Needed: 400 a year of the part that holds the upper end of a cable conduit behind a robot's elbow.

Positions count from the elbow's axis, on the elbow's flat side face.
- Elbow: two M6 threads, 14 mm deep, both 162 mm behind the axis, at 60 and 83 mm above it.
- Conduit fitting: thread M40 x 1.5, 14 mm long, hexagon 48 mm. Its axis is parallel to the elbow's, 215 mm behind and 165 mm above it, and it points away from the elbow. A lock nut 6 mm thick must engage fully behind the part.
- The conduit flexes with every move. Allow a pull of 100 N in any direction.
- Factory hall, 0 to 40 °C.

Both interfaces lie in parallel planes, so a flat plate does the job with no bend. It is laser-cut from S235, and its screw holes are drilled in a jig.

Thickness is the main choice. The fitting sits 98 mm from the upper screw. A 100 N pull square to the plate bends the section through that hole, about 30 mm of metal, by 100 × 98 / (30 × 8² / 6) = 31 MPa at 8 mm. At 4 mm it would be about 120 MPa, half of the steel's yield, in a part that is loaded with every move. The fitting's 14 mm thread less the 6 mm nut allows just 8 mm.

The outline is a tangent hull: 11 mm radius round each 6.6 mm screw hole and 34 mm round the 40.5 mm fitting hole. This gives the fitting's hexagon a full seat.

The model, in FreeCAD:

```python
"""Conduit hanger."""

import math
import FreeCAD as App
import Part
from FreeCAD import Vector

CLEAR = {3: 3.4, 4: 4.5, 5: 5.5, 6: 6.6, 8: 9, 10: 11, 12: 13.5, 16: 18}


def polar(r, degrees, about=(0, 0)):
    return about[0] + r * math.cos(math.radians(degrees)), about[1] + r * math.sin(math.radians(degrees))


FITTING_HOLE = 40.5
HANGER_AT = [(-162, 60), (-162, 83)]
HANGER_T, FITTING_AT = 8, (-215, 165)
HANGER = [(*HANGER_AT[0], 11), (*HANGER_AT[1], 11), (*FITTING_AT, 34)]


def outline_path(circles):
    """Anticlockwise round the circles (x, y, r), as a belt runs; a negative r is hollow. For each: where its arc starts, its middle, its end."""
    turns = [math.degrees(math.atan2(b[1] - a[1], b[0] - a[0]) - math.acos((a[2] - b[2]) / math.dist(a[:2], b[:2]))) for a, b in zip(circles, circles[1:] + circles[:1])]
    arcs = []
    for (x, y, r), start, end in zip(circles, turns[-1:] + turns, turns):
        sweep = (end - start) % 360 - 360 * (r < 0)
        arcs.append([Vector(*polar(r, start + sweep * f, (x, y)), 0) for f in (0, 0.5, 1)])
    return arcs


def outline(circles):
    """The face inside those circles and their tangents."""
    arcs = outline_path(circles)
    edges = []
    for a, b in zip(arcs, arcs[1:] + arcs[:1]):
        edges += [Part.Arc(*a).toShape(), Part.LineSegment(a[2], b[0]).toShape()]
    return Part.Face(Part.Wire(edges))


hanger = outline(HANGER).extrude(Vector(0, 0, HANGER_T))
hanger = hanger.cut(Part.makeCylinder(FITTING_HOLE / 2, HANGER_T, Vector(*FITTING_AT, 0)))
for at in HANGER_AT:
    hanger = hanger.cut(Part.makeCylinder(CLEAR[6] / 2, HANGER_T, Vector(*at, 0)))

result = hanger
Part.show(result)
```
